Design the bracket that hangs a 1.2 kg instrument box in a 19-inch rack, one at each end of the box: 6,000 a year.

Datum: the edge where the box's end meets its front face, at mid-height; x outward, y back, z up.

- Box end: M3 threads at y 10.1 and 35.1, z ±12.5, starting about 1.2 mm inside the end face.
- Rack post: M6 holes at x 12.85, z ±15.875, and a middle hole at z 0 that may take a 10-32 screw. The post's inner edge is at x 5.3, and everything behind its front face must pass it.
- Outer edge at x 21.6 when finished, to fill the standard panel width.
- Height up to 44 mm.
- The bracket's front lies level with the box's front.
- A 100 N push backward on the box, all at one end, must not shift it.
- Visible; dry indoor air.

An L of 1.5 mm DC01 steel does the job: a flange on the post and a 42 mm leg along the box. It is laser cut, folded, countersunk on a mill, tumbled and powder coated. It is symmetric about mid-height, so it serves either end.

Countersunk M3 screws stand about 0.5 mm proud of the leg, so all stays within x 2.2, coated, and passes the post. The 0.9 mm sink leaves a 0.6 mm land, which 1 mm sheet could not.

Each 31 x 4 mm slot takes both screws of a row. Its rear end seats the rear screw, so the push meets solid metal. In the flange, 100 N x 5.3 mm over 43.4 x 1.5²/6 = 16.3 mm³ is 33 MPa.

The 11 x 7 mm rack slots take M6, and the 5.5 mm wide, T-shaped middle hole takes 10-32. The flange is cut 21.4 mm long to leave room for the coats.

The model, in CadQuery:

```python
"""Ear."""

import cadquery as cq

WIDTH, DEPTH, HEIGHT = 439.4, 95.2, 43.4
COAT = 0.065  # powder, on each face; finished, the unit is 43.66 high and 482.6 wide
END_PITCH = 25.0
END_YS = [DEPTH / 2 + i * END_PITCH for i in (-1.5, -0.5, 0.5, 1.5)]
RACK_W, RACK_HOLES_X, RACK_HOLES_Z = 482.6, 465.1, 31.75
EAR_T, EAR_BEND_R, EAR_LEG, EAR_CORNER = 1.5, 1.5, 42.0, 1.5
EAR_FLANGE = (RACK_W - WIDTH) / 2 - 3 * COAT
RACK_SLOT, RACK_SLOT_X = (11.0, 7.0), (RACK_HOLES_X - WIDTH) / 2
TEE_W, TEE_BAR = 5.5, 12.0  # the T-shaped middle hole
TEE_X = RACK_SLOT_X + (RACK_SLOT[0] - TEE_W) / 2
LEG_SLOT, LEG_SINK = (31.0, 4.0), 0.9
LEG_SLOT_Y = END_YS[1] - (LEG_SLOT[0] - LEG_SLOT[1]) / 2  # the rear screws seat in the slots' ends

ear = (
    cq.Workplane("XY")
    .polyline([(0, 0), (EAR_FLANGE, 0), (EAR_FLANGE, EAR_T), (EAR_T, EAR_T), (EAR_T, EAR_LEG), (0, EAR_LEG)])
    .close()
    .extrude(HEIGHT / 2, both=True)
    .edges(cq.selectors.NearestToPointSelector((EAR_T, EAR_T, 0)))
    .fillet(EAR_BEND_R)
    .edges("|Z and <X and <Y")
    .fillet(EAR_BEND_R + EAR_T)
    .edges("(|Y and >X) or (|X and >Y)")
    .fillet(EAR_CORNER)
)

# Rack holes
rack_slots = (
    cq.Workplane("XZ")
    .pushPoints([(RACK_SLOT_X, -RACK_HOLES_Z / 2), (RACK_SLOT_X, RACK_HOLES_Z / 2)])
    .slot2D(*RACK_SLOT)
    .extrude(-EAR_T)
)
tee_r = TEE_W / 2
stem_x = RACK_SLOT_X - (RACK_SLOT[0] - TEE_W) / 2
bar_z = TEE_BAR / 2 - tee_r
tee = (
    cq.Workplane("XZ")
    .moveTo(stem_x, tee_r)
    .lineTo(TEE_X - tee_r, tee_r)
    .lineTo(TEE_X - tee_r, bar_z)
    .threePointArc((TEE_X, TEE_BAR / 2), (TEE_X + tee_r, bar_z))
    .lineTo(TEE_X + tee_r, -bar_z)
    .threePointArc((TEE_X, -TEE_BAR / 2), (TEE_X - tee_r, -bar_z))
    .lineTo(TEE_X - tee_r, -tee_r)
    .lineTo(stem_x, -tee_r)
    .threePointArc((stem_x - tee_r, 0), (stem_x, tee_r))
    .close()
    .extrude(-EAR_T)
)
ear = ear.cut(rack_slots).cut(tee)

# Countersunk slots for the ear screws
leg_slots = (
    cq.Workplane("YZ")
    .pushPoints([(LEG_SLOT_Y, -END_PITCH / 2), (LEG_SLOT_Y, END_PITCH / 2)])
    .slot2D(*LEG_SLOT)
    .extrude(EAR_T)
)
ear = (
    ear.cut(leg_slots)
    .edges(
        cq.selectors.BoxSelector(
            (EAR_T - 0.1, 0, -HEIGHT / 2 + 1),
            (EAR_T + 0.1, EAR_LEG - 1, HEIGHT / 2 - 1),
            boundingbox=True,
        )
    )
    .chamfer(LEG_SINK)
)

result = ear
```
